Customers of our survey drone reach a small bay through the top of the tail cone, and may close it with a lid or an aerial plate of their own. The foam edge of that opening needs a frame.

Take the opening's centre and the foam's top face as datum, y aft. The foam is 4 mm thick. Its hole is 56.2 × 98.2 mm (the long side along y) with 9.6 mm corners. Round it lies a flat step from y = −75 to +64, about 110 mm wide in front and 74 at the rear. Two more holes, 8.6 mm across, pass the foam at y = −57 and +57 on the centreline. The lid takes one M3 screw over each of these. Hands and plugs pass through the bay, so leave at least 45 × 85 mm clear.

It sits in the sun and carries no more than the lid or plate. 2,000 a year.

Bare foam would crumble at an edge that hands and plugs rub against, and it holds no thread. An injection-moulded ASA frame covers the one and supplies the other.

A 2 mm plate is glued on the step, 82 mm wide in front and 64 at the rear, with 0.3 mm to the step's ends. Under it a collar 6 mm deep lines the hole and reaches 2 mm past the foam. It has 0.5 mm of play all round, and its 1.6 mm wall leaves an opening of 52 × 94 mm.

The screws sit in two 8 mm bosses that pass the foam's round holes, bored 4 mm for M3 inserts. They stand 1 mm above the plate, so a lid rests on them and not on the whole frame. The tool parts under the plate, and the opening has draft both ways from there.

The model, in build123d:

```python
"""Bay rim. Frames the open rear bay, with two threaded bosses for a lid or an aerial plate."""

import math
from build123d import *

SEAM = 0.3  # gap to the step's ends
WALL = 1.6
DRAFT = 1
BAY_FROM = 527
BAY_TO = 666
BAY_HALVES = (41, 32)
RIM_T = 2
BAY_Y, BAY_L, BAY_W, BAY_R, BAY_COLLAR = 602, 94, 52, 8, 6
BAY_BOSS_YS, BAY_BOSS_D = (545, 659), 8
INSERT_D = 4


def outline(corners):
    """A flat face from corners (x, y) or (x, y, radius)."""
    with BuildSketch() as sketch:
        turn = sum(a[0] * b[1] - a[1] * b[0] for a, b in zip(corners, corners[1:] + corners[:1]))
        Polygon(*[c[:2] for c in corners[::1 if turn > 0 else -1]], align=None)
        for c in corners:
            if len(c) > 2 and c[2]:
                fillet(sketch.vertices().sort_by_distance((*c[:2], 0))[0], c[2])
    return sketch.sketch.face()


def both_halves(corners, grow=0.0):
    """A symmetric outline from the corners of its left half."""
    face = outline(corners + [(-c[0], *c[1:]) for c in corners[::-1]])
    return Face(face.outer_wire().offset_2d(grow)) if grow else face


def pad(x, y, width, length, radius, z0, z1, draft=0.0):
    """A rounded block that has its size at z0 and widens by the draft towards z1."""
    grow = abs(z1 - z0) * math.tan(math.radians(draft))
    with BuildPart() as part:
        for z, more in ((z0, 0), (z1, grow)):
            with BuildSketch(Plane((x, y, z))):
                RectangleRounded(width + 2 * more, length + 2 * more, radius + more) if radius else Rectangle(width + 2 * more, length + 2 * more)
        loft(ruled=True)
    return part.part.solid()


def along(a, b):
    return Plane(Vector(a), z_dir=Vector(b) - Vector(a))


def peg(a, b, d, draft=0.0):
    """A round bar from a to b that widens by the draft on its way."""
    length = (Vector(b) - Vector(a)).length
    if draft:
        return Solid.make_cone(d / 2, d / 2 + length * math.tan(math.radians(draft)), length, along(a, b))
    return Solid.make_cylinder(d / 2, length, along(a, b))


def cut_away(bodies):
    for body in bodies:
        add(body, mode=Mode.SUBTRACT, clean=False)


front, rear = BAY_HALVES
with BuildPart() as rim:
    with BuildSketch():
        add(both_halves([(front, BAY_FROM + SEAM - BAY_Y, 3), (rear, BAY_TO - SEAM - BAY_Y, 3)]))
    extrude(amount=RIM_T)
    add(pad(0, 0, BAY_W + 2 * WALL, BAY_L + 2 * WALL, BAY_R + WALL, 0, -BAY_COLLAR, -DRAFT))
    for y in BAY_BOSS_YS:
        add(peg((0, y - BAY_Y, 0), (0, y - BAY_Y, -BAY_COLLAR + 2), BAY_BOSS_D, -DRAFT))
        add(peg((0, y - BAY_Y, RIM_T), (0, y - BAY_Y, RIM_T + 1), BAY_BOSS_D + 1, -20))
        cut_away([peg((0, y - BAY_Y, -BAY_COLLAR), (0, y - BAY_Y, RIM_T + 2), INSERT_D)])
    cut_away([pad(0, 0, BAY_W, BAY_L, BAY_R, 0, RIM_T + 1, DRAFT), pad(0, 0, BAY_W, BAY_L, BAY_R, 0, -BAY_COLLAR - 1, DRAFT)])

result = rim.part
```
